Four posts hold two round 5 mm plates apart in the body of a hospital robot. We build 200 robots a year, so 800 posts.

The plates' facing surfaces are 579 mm apart. Lamps of fixed length stand between them with only 1 mm of play, so the posts must agree in length. Each plate has a 5.5 mm hole on the post's axis, for an M5 x 20 screw from outside the plate.

Around each axis there is room for a square of 26 mm. A tank slides out between two of the posts.

When somebody pushes the robot's head, each post takes 31 N sideways at its upper end and about 320 N along its length. The upper plate should not shift by more than 2 mm. Peroxide fog and drips may reach the posts.

A length of 20 x 20 slotted aluminium profile does this with two saw cuts and two threads. Its central bore is 4.2 mm, the tapping size for M5, so the ends need no drilling. They are tapped 20 deep, and the screw enters 15 after passing the plate.

Held square at both ends, the post bends with 31 x 579 / 2 = 9 N m. The section's modulus is about 760 mm³, which gives 12 MPa. The sway is about 1 mm. At the end face the same moment pulls on the screw with 9,000 / 10 = 900 N. With the 320 N along the post that makes 1,220 N, which a tightened M5 holds.

The saw stop sets the 579 mm, and with it the distance between the plates. Anodising protects the post from peroxide.

CAD program (CadQuery, mm):

```python
"""Frame post."""

import cadquery as cq

TAP_DEPTH = 20  # threads in both ends of the post
PROFILE, PROFILE_SLOT, PROFILE_LIP, PROFILE_CORE = 20, 5.2, 1.8, 4.2
PLATE_T = 5
TANK_PLATE_TOP, TOP_PLATE_TOP = 375, 959
DUCT_H = TOP_PLATE_TOP - PLATE_T - TANK_PLATE_TOP
POST_L = DUCT_H
GROOVE = [(PROFILE_SLOT / 2, PROFILE / 2), (PROFILE_SLOT / 2, PROFILE / 2 - PROFILE_LIP), (5.5, PROFILE / 2 - PROFILE_LIP), (5.5, 6.4), (2.8, 3.7)]
PROFILE_SIDE = [(PROFILE / 2 - 0.6, PROFILE / 2), *GROOVE, *[(-x, y) for x, y in GROOVE[::-1]], (0.6 - PROFILE / 2, PROFILE / 2)]
PROFILE_OUTLINE = [(x * c - y * s, x * s + y * c) for c, s in ((1, 0), (0, 1), (-1, 0), (0, -1)) for x, y in PROFILE_SIDE]


def post(length):
    return (
        cq.Workplane("XY")
        .polyline(PROFILE_OUTLINE)
        .close()
        .moveTo(0, 0)
        .circle(PROFILE_CORE / 2)
        .extrude(length)
        .faces(">Z")
        .workplane(origin=(0, 0, 0))
        .hole(2 * 2.5, TAP_DEPTH)
        .faces("<Z")
        .workplane(origin=(0, 0, 0))
        .hole(2 * 2.5, TAP_DEPTH)
    )


result = post(POST_L)
```
